Sixty times a year we need the upper skin of the left tail panel of a 100 kg drone. The panel has a symmetrical section, 14% thick. Its chord is 250 mm at the boom's axis and 176 mm at 1,045 mm out, with a straight trailing edge. The skin runs from a root fitting at 34 mm to a tip fitting at 1,005 mm. It meets the lower skin along the leading edge, and must end clear of two control surfaces hinged 58 mm from the trailing edge, whose round noses have a radius of 8.6 mm about the hinge. A web 2 mm thick stands with its front face 72 mm from the trailing edge, and ribs stand 348 and 742 mm out. Behind the web, a fixed trailing edge is bonded between the skins from the root to 219 mm out, where the control surfaces begin. Servos lie inside at 400 and 794 mm. The air load is about 1 kPa at 40 m/s. In the sun the skin reaches 50 °C, and the tip fitting can slide 3 mm along the spar.

This is a long, shallow shell with no undercut, so I form it over a mould from 1.2 mm polycarbonate sheet, which comes out at 1.15 mm. One mould costs little at this volume, and the sheet leaves it in minutes.

The skin covers the upper half of the section only. Its front edge stops half a bond line short of the chord plane, where the lower skin meets it. The rear edge lies 63.5 mm from the trailing edge, 8.5 mm behind the web's front face. Only 2 mm of that is bonded to the web. The other 6.5 mm is bonded to the fixed trailing edge near the root; farther out it hangs free over the control surfaces' noses, and clears them by 1.2 mm. There the skin ahead of the web is at most 162 mm wide, so 1 kPa pulls on the 2 mm bond with 0.001 × 162 / 2 / 2 = 0.04 MPa, which is little for glue.

Two shallow domes, 70 mm across and 11 mm high, stand over the servo bays. They are formed with the sheet.

Warmed by 30 °C, the 971 mm skin grows by 971 × 0.000065 × 30 = 1.9 mm, within what the tip fitting allows. There are no holes to drill; the router only trims the edges.

The part in CadQuery (millimetres):

```python
"""Tail skin upper left. X runs aft, with the trailing edge at 2950; Y runs along the panel from the boom's axis, and Z up from the chord's plane."""

import math
import cadquery as cq

SKIN = 1.15
GLUE = 0.15
EDGE = 1
TAIL_L = 1045
TAIL_TE = 2950
TAIL_CHORDS = (250, 176)
TAIL_FOIL = (0.14, 0)
TAIL_SKIN_YS = (34, 1005)
TAIL_SKIN_END = 2886.5
TAIL_SERVO_YS = (400, 794)
BLISTER_X = 2820
BLISTER_D = 70
BLISTER_H = 11


def tail_at(y):
    """The station at y: its y, nose, chord and foil."""
    chord = TAIL_CHORDS[0] + (TAIL_CHORDS[1] - TAIL_CHORDS[0]) * y / TAIL_L
    return y, TAIL_TE - chord, chord, TAIL_FOIL


def height(station, x, side):
    """The upper (1) or lower (-1) surface of a NACA four-digit section at x."""
    _, nose, chord, (thick, camber) = station
    s = max(x - nose, 0) / chord
    half = 5 * thick * (0.2969 * math.sqrt(s) - 0.126 * s - 0.3516 * s**2 + 0.2843 * s**3 - 0.1036 * s**4)
    mean = camber / 0.16 * (0.8 * s - s * s) if s < 0.4 else camber / 0.36 * (0.2 + 0.8 * s - s * s)
    return chord * (mean + side * half) + side * EDGE * s


def surface(station, side, inset=0, reach=1):
    """That surface as a spline from the nose to reach (a part of the chord), moved inward by inset."""
    y, nose, chord, _ = station
    points = []
    for k in range(17):
        u = math.sqrt(reach) * k / 16
        xs = [nose + chord * v * v for v in (u, u + 1e-6)]
        here, ahead = (cq.Vector(x, y, height(station, x, side)) for x in xs)
        way = (ahead - here).normalized() if u else cq.Vector(0, 0, side)
        points.append(here + cq.Vector(way.z, 0, -way.x) * (side * inset))
    return cq.Edge.makeSpline(points, parameters=list(range(17)))


def foil_half(stations, side, inset=0, reach=1):
    """What lies between one surface and the chord's plane; an inset room passes that plane."""
    wires = []
    for station in stations:
        curve = surface(station, side, inset, reach)
        start, end = curve.startPoint(), curve.endPoint()
        floor = [cq.Vector(p.x, p.y, -side * 3 if inset else 0) for p in (end, start)]
        points = [end, *floor, start][: 4 if inset else 3]
        lines = [cq.Edge.makeLine(a, b) for a, b in zip(points, points[1:])]
        wires.append(cq.Wire.assembleEdges([curve, *lines]))
    return cq.Workplane(obj=cq.Solid.makeLoft(wires, True))


def blister(y, inset=0):
    radius = (BLISTER_D**2 / 4 + BLISTER_H**2) / (2 * BLISTER_H)
    centre = (BLISTER_X, y - 8, height(tail_at(y), BLISTER_X, 1) + BLISTER_H - radius)
    ball = cq.Workplane("XZ", origin=centre).sphere(radius - inset)
    above = cq.Workplane("XY", origin=(BLISTER_X, y - 8, 4 + inset)).box(
        2 * BLISTER_D, 2 * BLISTER_D, 2 * BLISTER_D, centered=(True, True, False)
    )
    return ball.intersect(above)


skin = foil_half([tail_at(y) for y in TAIL_SKIN_YS], 1)
room = foil_half([tail_at(TAIL_SKIN_YS[0] - 1), tail_at(TAIL_SKIN_YS[1] + 1)], 1, SKIN, 0.95)
for y in TAIL_SERVO_YS:
    skin = skin.union(blister(y))
    room = room.union(blister(y, SKIN))

# Ends the skin ahead of the hinge, and takes half of the bond line off it where it meets the other.
kept = cq.Workplane("XY", origin=(TAIL_SKIN_END - 300, 0, GLUE / 2)).box(300, TAIL_L, 100, centered=False)

result = skin.intersect(kept).cut(room)
```
